Four slow pivots in a delivery robot's running gear share one bearing, 800 a year. Each is pressed into a 26 mm bore in a 12 mm aluminium plate, runs on a steel pin of 19.94 to 19.96 mm, and has to keep that plate about 12 mm from its neighbour; at two of them a shoulder screw with a 25 mm shoulder and a 30 mm head closes the joint. The pivots swing by less than 5 degrees either way and are seldom greased. The heaviest carries 1.5 kN, and at the wheels 530 N acts 39 mm outside the plate's middle and tries to tilt the bearing.

Tilting is harder on this bearing than plain load. The wheel's 530 N at 39 mm makes 21 N m, and a bush only as long as the 12 mm plate would take that on its edges. So the flange, 34 mm across, is 11.9 thick and fills the gap to the neighbour, and the pin runs in 24.7 mm of bronze. There 1.5 kN makes just 3 MPa.

The barrel is 12.8 long and stands proud of the plate, so the screw's head rubs on bronze and not on aluminium. Under a 25 mm shoulder, 0.3 mm of end play is left.

Phosphor bronze suits small, slow swings with little grease. The bush is turned from bar in one piece. Its barrel is 0.05 oversize for the press fit, and the bore starts at 20.05. Pressing closes it by only about 0.03, since the aluminium gives too, and only inside the plate: the barrel's bore ends near 20.02, and the flange's stays at 20.05. That leaves the pin 0.06 to 0.11 of play, which lets the plate lean by about 0.2 degrees. Until the bronze has bedded in, the barrel alone may carry the 1.5 kN, at 6 MPa, which it bears easily.

CAD program (CadQuery, mm):

```python
"""Rocker bush."""

import cadquery as cq

PLATE_T, ROCKER_Y, CHEEK_Y = 12, 186, 162
PIVOT_D = 20
BUSH_OD = 26
EDGE = 0.5

BUSH_GAP = ROCKER_Y - CHEEK_Y - PLATE_T
ROCKER_PRESS = 0.05                      # oversize of barrel and bore; pressing takes back about half of the bore's, inside the plate only

bush = (
    cq.Workplane("XY")
    # flange
    .circle(34 / 2)
    .extrude(BUSH_GAP - 0.1)
    .edges("%CIRCLE")
    .chamfer(EDGE)
    # barrel
    .faces(">Z")
    .workplane()
    .circle((BUSH_OD + ROCKER_PRESS) / 2)
    .extrude(PLATE_T + 0.8)
    .faces(">Z")
    .edges()
    .chamfer(EDGE)
    # bore
    .faces(">Z")
    .workplane()
    .hole(PIVOT_D + ROCKER_PRESS)
    .faces("<Z or >Z")
    .edges(cq.selectors.RadiusNthSelector(0))
    .chamfer(EDGE)
)

result = bush
```
